A round mast turns in two acetal blocks, and each block is screwed to a steel post. Acetal creeps under small screw heads, and the screws then work loose. Put something under the heads that prevents this. The datum is the mast's axis, with x toward the post's side.

- Two M6 socket screws per block, at x 35 and 51 mm, halfway up the block. Their heads are 10 mm across.
- The block's front face is 25.4 mm high and flat as far as x 58, where a 4 mm corner radius begins; the block ends at x 62.
- Clamping force: about 3 kN a screw. Acetal yields near 65 MPa.
- Hands and cloths pass over it every day.
- Two blocks a machine, so 50 a year.

Under a bare head the force rests on a ring of about 44 mm²: 3,000 / 44 = 68 MPa, which is past the yield of acetal. Single round washers would help, but at 16 mm spacing they can't grow beyond 16 mm.

One plate under both heads does better. It is 30 mm wide and as high as the block, 25.4 mm, so each screw has about 343 mm² beneath it and the pressure drops to about 9 MPa. Centred on the screws, it runs from x 28 to x 58 and stays on the block.

I cut it by laser from 3 mm 304, thick enough to pass the load outward from the heads. Two 6.6 mm holes take the screws. The corners have 3 mm radii, and tumbling removes the burr, since hands brush past.

The model, in build123d:

```python
"""Mast washer. The origin is the plate's own middle, which lies 43 mm in x from the mast's axis and halfway up the block; y runs through its thickness, with the screw heads on the -y side."""

from typing import NamedTuple
from build123d import *

WAYS = {"+X": (1, 0, 0), "-X": (-1, 0, 0), "+Y": (0, 1, 0), "-Y": (0, -1, 0), "+Z": (0, 0, 1), "-Z": (0, 0, -1)}
PITCH = {4: 0.7, 5: 0.8, 6: 1, 8: 1.25, 10: 1.5, 12: 1.75, 18: 1, 20: 2.5, 22: 1, 42: 2.2}
CLEARANCE = {4: 4.5, 5: 5.5, 6: 6.6, 8: 9, 10: 11, 12: 13.5}
RIVET_NUT = {4: (6.1, 10, 4), 5: (7.1, 12, 5), 6: (9.1, 14, 6), 8: (11.1, 17, 7)}  # hole, length, start of the thread
CUT = Mode.SUBTRACT


def at(origin, z="+Z", x=None):
    """A place whose z axis points the given way."""
    return Location(Plane(origin, WAYS[x or ("+Y" if z[1] == "X" else "+X")], WAYS[z]))


class Span(NamedTuple):
    """The room that a tube, plate or box takes in the machine."""

    x0: float
    x1: float
    y0: float
    y1: float
    z0: float
    z1: float

    @property
    def size(self):
        return self.x1 - self.x0, self.y1 - self.y0, self.z1 - self.z0

    @property
    def middle(self):
        return Vector(self.x0 + self.x1, self.y0 + self.y1, self.z0 + self.z1) / 2

    @property
    def place(self):
        return Pos(self.middle)

    @property
    def lengthwise(self):
        return at(self.middle, *(("+X", "+Z"), ("+Y", "+X"), ("+Z", "+X"))[self.size.index(max(self.size))])

    def shrunk(self, x=0, y=0, z=0):
        return Span(self.x0 + x, self.x1 - x, self.y0 + y, self.y1 - y, self.z0 + z, self.z1 - z)


def span(x, y, z):
    """Each of x, y and z is a start and a size; a negative size reaches back."""
    return Span(*(v for start, size in (x, y, z) for v in sorted((start, start + size))))


def to(start, end):
    return start, end - start


def about(middle, size):
    return middle - size / 2, size


class Screws(NamedTuple):
    """Screws of one kind. Each spot lies under a head, with its z axis pointing out of the hole. With a grip, they go into rivet nuts that begin so far under the head."""

    name: str
    standard: str
    d: int
    length: int
    spots: list
    grip: float | None = None


def spots(way, points, frames=(Location(),)):
    return [frame * at(point, way) for frame in frames for point in points]


CAP = "ISO4762"
GAUGE_11 = 3.04
TUBE = 38.1
DEEP = 63.5
SKIRT = 127
LENGTH = 1650
HEIGHT = 1325
UNDERSIDE = 108
SKIRT_TOP = UNDERSIDE + SKIRT
RAIL_BOTTOM = HEIGHT - TUBE
FAR_Y = LENGTH - DEEP
PENDANT_POST_X = 1432
PENDANT_POST = span((PENDANT_POST_X, TUBE), (FAR_Y, DEEP), to(SKIRT_TOP, RAIL_BOTTOM))
MAST = (1408, 1545)
MAST_BLOCKS = [Pos(*MAST, z) for z in (1260, 880)]
MAST_BLOCK = Span(-48, PENDANT_POST.x1 - MAST[0], -38, FAR_Y - MAST[1], 0, 25.4)
MAST_WASHER = span(about(43, 30), (MAST_BLOCK.y0, -GAUGE_11), to(0, MAST_BLOCK.z1))  # it spreads the screws' load on the acetal
MAST_SCREWS = Screws("Mast screw", CAP, 6, 100, spots("-Y", [(x, MAST_WASHER.y0, MAST_BLOCK.z1 / 2) for x in (35, 51)], MAST_BLOCKS), MAST_BLOCK.y1 - MAST_WASHER.y0)
ON_FLOOR = (Align.CENTER, Align.CENTER, Align.MIN)


def block(x, y, z, mode=Mode.ADD, r=0, along=Axis.Z):
    """A box from three (start, size) pairs, with the edges along one axis rounded."""
    room = span(x, y, z)
    solid = Solid.make_box(*room.size, Plane((room.x0, room.y0, room.z0)))
    add(solid.fillet(r, solid.edges().filter_by(along)) if r else solid, mode=mode)


def hole(d, spot, depth=20):
    """A hole through thin work, square to the spot and centred on it."""
    with Locations(spot):
        Cylinder(d / 2, depth, mode=CUT)


def revolved(*profile, place=Location(), mode=Mode.ADD):
    """Turns a profile of (radius, z) points about the z axis of the place."""
    with BuildSketch(Plane.XZ) as half:
        Polygon(*profile, align=None)
    add(Solid.revolve(half.sketch.face(), 360, Axis.Z).moved(place), mode=mode)


def near(piece, place, screws):
    """The spots of these screws that reach the piece at the place, in its own coordinates."""
    box = piece.part.bounding_box()
    for spot in screws.spots:
        own = place.inverse() * spot
        ends = [own.position, (own * Pos(0, 0, -screws.length)).position]
        if all(min(a, b) < high - 0.01 and max(a, b) > low + 0.01 for a, b, low, high in zip(*ends, box.min, box.max)):
            yield own


def cleared(piece, place, *sets):
    """Clearance holes for the screws."""
    for screws in sets:
        with Locations(*[own * Pos(0, 0, -screws.length) for own in near(piece, place, screws)]):
            Cylinder(CLEARANCE[screws.d] / 2, screws.length, align=ON_FLOOR, mode=CUT)


def tapped(piece, place, *sets):
    """Threads two pitches past the screws' tips, in holes drilled two pitches deeper; or the holes for their rivet nuts."""
    for screws in sets:
        pitch = PITCH[screws.d]
        for own in list(near(piece, place, screws)):
            if screws.grip is not None:
                hole(RIVET_NUT[screws.d][0], own * Pos(0, 0, -screws.grip), 12)
                continue
            depth = screws.length + 2 * pitch
            revolved((0, 0), (screws.d / 2, 0), (screws.d / 2, -depth), ((screws.d - pitch) / 2, -depth), ((screws.d - pitch) / 2, -depth - 2 * pitch), (0, -depth - 2 * pitch), place=own, mode=CUT)


def plate(room, tap=(), clear=(), holes=(), r=0):
    """A flat plate that fills the room, with its corners rounded and its holes."""
    with BuildPart() as flat:
        block(*[about(0, size) for size in room.size], r=r, along=(Axis.X, Axis.Y, Axis.Z)[room.size.index(min(room.size))])
        tapped(flat, room.place, *tap)
        cleared(flat, room.place, *clear)
        for d, spot in holes:
            hole(d, room.place.inverse() * spot, 40)
    return flat.part


with BuildPart() as washer:
    add(plate(MAST_WASHER, r=3))
    cleared(washer, MAST_BLOCKS[0] * MAST_WASHER.place, MAST_SCREWS)

result = washer.part
```
